- The ring holds a dial gauge's window on its round case. Turned by hand, it sets zero. It must snap on without tools or screws.
- Datum: the case's top face, heights positive upward.
- Case: 56.0 mm diameter. A greased O-ring of 1 mm cord sits in its groove, from -1.95 to -0.65 mm. The groove's root is 54.6 mm, the fitted ring 56.6 mm outside.
- Dial: 55.8 mm, from +0.1 to +0.7 mm, centred by this part.
- Window: fitted from below, and turns with the ring. It has a 56.1 mm band from +0.7 to +1.3 mm, and a shoulder at +4.1 mm between 55.0 and 55.7 mm diameter.
- A clamp tab locks the ring from the side. Its face stands 29.75 mm from the axis and reaches up to -0.3 mm.
- Parts below rise to -3.15 mm.
- Talc and rubber dust must stay out.
- 3,000 a year.

The O-ring can do three jobs: hold the ring on, damp its turning and keep dust out. A 56.4 mm groove inside the bezel squeezes the 1 mm cord to 0.9 mm. Below it a 56.1 mm ridge squeezes the cord to 0.75 mm as the bezel snaps on, and afterwards keeps it there. The mouth opens to 56.9 mm, wider than the fitted O-ring, so it starts without pinching.

Above the groove, the 56.1 mm bore runs on the case and centres the dial. The window is pressed into a 56.0 mm seat, against a lip with a 55.2 mm opening, which stops it from being pushed out upward.

I turn it from straight-knurled aluminium tube, 59.5 mm over the crests. This gives the fingers grip, and the crests meet the clamp tab. At the knurl's roots 1.2 mm of wall is left over the groove. The upper edge is rounded to 1.2 mm for the hand.

The model, in FreeCAD:

```python
"""Bezel, lip up. Its z = 0 is the lower edge, 2.2 mm below the case's top face.

SEAL_TOP, DIAL_Z, BEZEL_Z and WINDOW_Z are heights above the instrument's back, which lies 18.9 mm below that face.
"""

import FreeCAD as App
import Part
from FreeCAD import Vector
from math import cos, pi, radians, sin

KNURL_SHARE = 0.3
OVER = 0.1  # a turned outline runs out beyond the crests of knurled stock
SEAL_TOP = 18.25
DIAL_T = 0.6
DIAL_Z = 19
BEZEL_D, BEZEL_Z, BEZEL_H, BEZEL_MOUTH, BEZEL_LIP, BEZEL_ROUND, BEZEL_TEETH = 59.5, 16.7, 7.3, 55.2, 1, 1.2, 160
BEZEL_BORE, BEZEL_GROOVE_D, BEZEL_GROOVE_W, BEZEL_CHAMFER = 56.1, 56.4, 0.9, 0.9  # the greased O-ring keeps the bezel on; squeezed by a tenth, it lets it turn under some 5 N at the rim
LEAD_D, LEAD_H = 56.9, 0.55  # the mouth is wider than the fitted O-ring's 56.6
WINDOW_D = 56
WINDOW_Z = DIAL_Z + DIAL_T


def polar(r, angle):
    return Vector(r * cos(radians(angle)), r * sin(radians(angle)), 0)


def turned(*corners):
    """A body of revolution about z, from the (diameter, z) corners of its section."""
    points = [Vector(d / 2, 0, z) for d, z in corners]
    section = Part.Face(Part.makePolygon(points + points[:1]))
    return section.revolve(Vector(0, 0, 0), Vector(0, 0, 1), 360)


def knurl_corners(d, teeth):
    """The outline of a straight knurl: square vees between flat lands."""
    step = 360 / teeth
    root = d / 2 - KNURL_SHARE * pi * d / teeth
    return [polar(r, (k + side * KNURL_SHARE) * step) for k in range(teeth) for r, side in ((d / 2, -1), (root, 0), (d / 2, 1))]


def knurl(d, teeth, height):
    """A length of straight-knurled stock."""
    points = knurl_corners(d, teeth)
    return Part.Face(Part.makePolygon(points + points[:1])).extrude(Vector(0, 0, height))


groove, seat, lip, rim = SEAL_TOP - BEZEL_Z - BEZEL_GROOVE_W, WINDOW_Z - BEZEL_Z, BEZEL_H - BEZEL_LIP, BEZEL_D + OVER
bezel = turned((LEAD_D, 0), (rim - 2 * BEZEL_CHAMFER, 0), (rim, BEZEL_CHAMFER), (rim, BEZEL_H), (BEZEL_MOUTH, BEZEL_H), (BEZEL_MOUTH, lip),
               (WINDOW_D, lip), (WINDOW_D, seat), (BEZEL_BORE, seat), (BEZEL_BORE, groove + BEZEL_GROOVE_W), (BEZEL_GROOVE_D, groove + BEZEL_GROOVE_W),
               (BEZEL_GROOVE_D, groove), (BEZEL_BORE, groove), (BEZEL_BORE, LEAD_H))
top_edges = [e for e in bezel.Edges if e.BoundBox.ZMin > BEZEL_H - 0.01]
bezel = bezel.makeFillet(BEZEL_ROUND, [max(top_edges, key=lambda e: e.Curve.Radius)])
bezel = bezel.common(knurl(BEZEL_D, BEZEL_TEETH, BEZEL_H))

result = bezel
Part.show(result)
```
